Under the stop button of a robotic mower, this part guides the button, carries a rubber keypad and keeps rain off the circuit board. Positions are forward of the rear axle, outward, and up from the board's top, in mm. The 1.6 mm board has corners (47, ±12), (17, ±58), (2, ±58) and (−21.5, ±30), notches 7.2 wide at (−12.6, ±16) and a window 11 square at (4, 0) under the stem. Panel bosses end 3 up at (41, 0) and (9, ±52), and the panel's opening has corners (34, ±26), (−6, ±45) and (−23, ±29). The button's 5.8 mm stem is at (4, 0), and a 9 mm washer screwed under it keeps it in its guide; it travels 2 mm on a spring of 10.2 mm bore, and its 4 mm pushers at (4, ±17) work switches 10 mm high. Key switches, 5.1 high, are at (24.5, 0), (19, ±24) and (−2, ±33), and 3 mm light pipes at (27.5, ±17). A fist may strike with 100 N. Make 20,000 yearly.

The button must not jam when struck on one edge, so its stem runs in a guide 25 mm long with 0.25 mm of play. Bore and stem share a 0.55° draft, which keeps the play even along the length. The spring stands round the guide. Glass-filled nylon is stiff and slides well enough; a 3 mm deck stops the button after its 2 mm.

Water that runs in under the button meets collars 6 mm high round the pushers, and leaves by two tubes through the board's notches, ending below the board. A flange roofs the whole board over, and its skirt hangs 0.8 mm below the board's underside, so drips fall clear.

The flange is 3 mm thick and fills the space between board and panel bosses, so three screws hold both. The keypad stretches over a rim on the deck, and its barbs pull through five 4.2 mm holes. The light pipes press into 2.95 mm holes.

The model, in FreeCAD:

```python
"""Key housing. x runs backward from the rear axle, and z up, with the board's top at 268."""

import math
import FreeCAD as App
import Part
from FreeCAD import Vector

KEY_OUTLINE = [(-34, 26, 6), (6, 45, 5), (23, 29, 6)]
KEY_DECK = 282
KEY_TOP = 291.5
SMALL_CLEAR = 3.3
KEY_BOSSES = [(-41, 0), (-9, -52), (-9, 52)]
KEY_EARS_Z = 271
PANEL_BOARD = [(-47, 12, 4), (-17, 58, 3), (-2, 58, 3), (21.5, 30, 4)]
PANEL_BOARD_Z = KEY_EARS_Z - 4.6
PANEL_BOARD_TOP, DRIP_Z = PANEL_BOARD_Z + 1.6, PANEL_BOARD_Z - 0.8  # the key housing's skirt sheds rain below the board
COLLAR_TOP, DRAIN = KEY_DECK + 6, (12.6, 16)  # rain under the button runs off below the collars
LAMP, LIGHT_PIPE_D = (-27.5, 17), 3
KEYS = [(-24.5, 0), (-19, -24), (-19, 24), (2, -33), (2, 33)]
STOP_X = -4
STOP_STEM, STOP_GUIDE_Z, STOP_PLAY = 5.8, (PANEL_BOARD_TOP + 1.5, KEY_DECK + 12.5), 0.25  # the long guide keeps the button level wherever it is pressed
STOP_PUSHER = (STOP_X, 17)  # one under each wing
PRESS = 0.05


def lean(height, draft=1.0):
    return abs(height) * math.tan(math.radians(draft))


def both(places):
    """Each place on the left and on the right."""
    return [(x, side * y) for x, y in places for side in (-1, 1)]


def cone(at, z0, z1, d0, d1=None):
    """Round about z, d0 across at z0 and d1 at z1."""
    d1 = d0 if d1 is None else d1
    (low, r0), (high, r1) = sorted([(z0, d0 / 2), (z1, d1 / 2)])
    base = Vector(at[0], at[1], low)
    if abs(r0 - r1) < 1e-6:
        return Part.makeCylinder(r0, high - low, base)
    return Part.makeCone(r0, r1, high - low, base)


def peg(at, tip, root, d, draft=1.0):
    """A drafted boss or core pin, d across at its tip."""
    return cone(at, tip, root, d, d + 2 * lean(root - tip, draft))


def outline(corners, z, grow):
    """A closed wire round convex, clockwise corners (x, y, radius), grown outward."""
    points = [Vector(x, y, z) for x, y, r in corners]
    arcs = []
    for k, p in enumerate(points):
        a = (p - points[k - 1]).normalize()
        b = (points[(k + 1) % len(points)] - p).normalize()
        corner = p + Vector(-a.y - b.y, a.x + b.x, 0) * (grow / (1 + a.dot(b)))
        r = corners[k][2] + grow
        half = a.getAngle(b) / 2
        inward = (b - a).normalize()
        arcs.append((corner - a * (r * math.tan(half)),
                     corner + inward * (r * (1 / math.cos(half) - 1)),
                     corner + b * (r * math.tan(half))))
    edges = []
    for here, after in zip(arcs, arcs[1:] + arcs[:1]):
        edges.append(Part.Arc(*here).toShape())
        edges.append(Part.LineSegment(here[-1], after[0]).toShape())
    return Part.Wire(edges)


def ring_of(half):
    """A symmetric outline from the corners of its right half."""
    return half + [(x, -y, r) for x, y, r in reversed(half)]


def block(corners, tip, root, grow):
    """An outline extruded along z; it has its size at the tip and grows toward the root."""
    return Part.makeLoft([outline(corners, tip, grow), outline(corners, root, grow + lean(root - tip))], True, True)


keys, roof, low, (foot, top) = ring_of(KEY_OUTLINE), ring_of(PANEL_BOARD), PANEL_BOARD_TOP, STOP_GUIDE_Z

# The flange roofs the board over, and its skirt hangs below it all round
housing = block(keys, KEY_DECK, low, -0.3).fuse(block(roof, KEY_EARS_Z, DRIP_Z, 1.9)).removeSplitter()
housing = housing.cut([block(keys, KEY_DECK - 3, low - 1, -2.3), block(roof, low, DRIP_Z - 1, 0.3)]).removeSplitter()

# The button's guide, which is the spring's spigot; collars round its pushers; and two drains past the board
bosses = [peg((STOP_X, 0), end, KEY_DECK - 1, 9.4, 0.6) for end in (foot, top)]
bosses += [peg(at, COLLAR_TOP, KEY_DECK - 1, 8) for at in both([STOP_PUSHER])]
bosses += [peg(at, PANEL_BOARD_Z - 2, KEY_DECK - 1, 5.6) for at in both([DRAIN])]
housing = housing.fuse(bosses).removeSplitter()

# the key mat is stretched over this rim
rim = block(keys, KEY_DECK + 3, KEY_DECK - 1, -1.6 + lean(KEY_TOP - 5.5 - KEY_DECK) + PRESS / 2)
rim = rim.cut(block(keys, KEY_DECK - 2, KEY_DECK + 4, -2.9))
housing = housing.fuse(rim).removeSplitter()

holes = [cone(at, low, KEY_EARS_Z, SMALL_CLEAR) for at in KEY_BOSSES]
holes += [peg(at, KEY_DECK - 4, COLLAR_TOP, 4.6, 0.55) for at in both([STOP_PUSHER])]
holes += [peg(at, PANEL_BOARD_Z - 2, KEY_DECK, 3, 0.55) for at in both([DRAIN])]
holes += [peg((STOP_X, 0), foot, top, STOP_STEM + STOP_PLAY, 0.55)]
holes += [cone(at, KEY_DECK - 4, KEY_DECK + 1, 4.2) for at in KEYS]
holes += [cone(at, KEY_DECK - 4, KEY_DECK + 1, LIGHT_PIPE_D - PRESS) for at in both([LAMP])]

result = housing.cut(holes).removeSplitter()
Part.show(result)
```
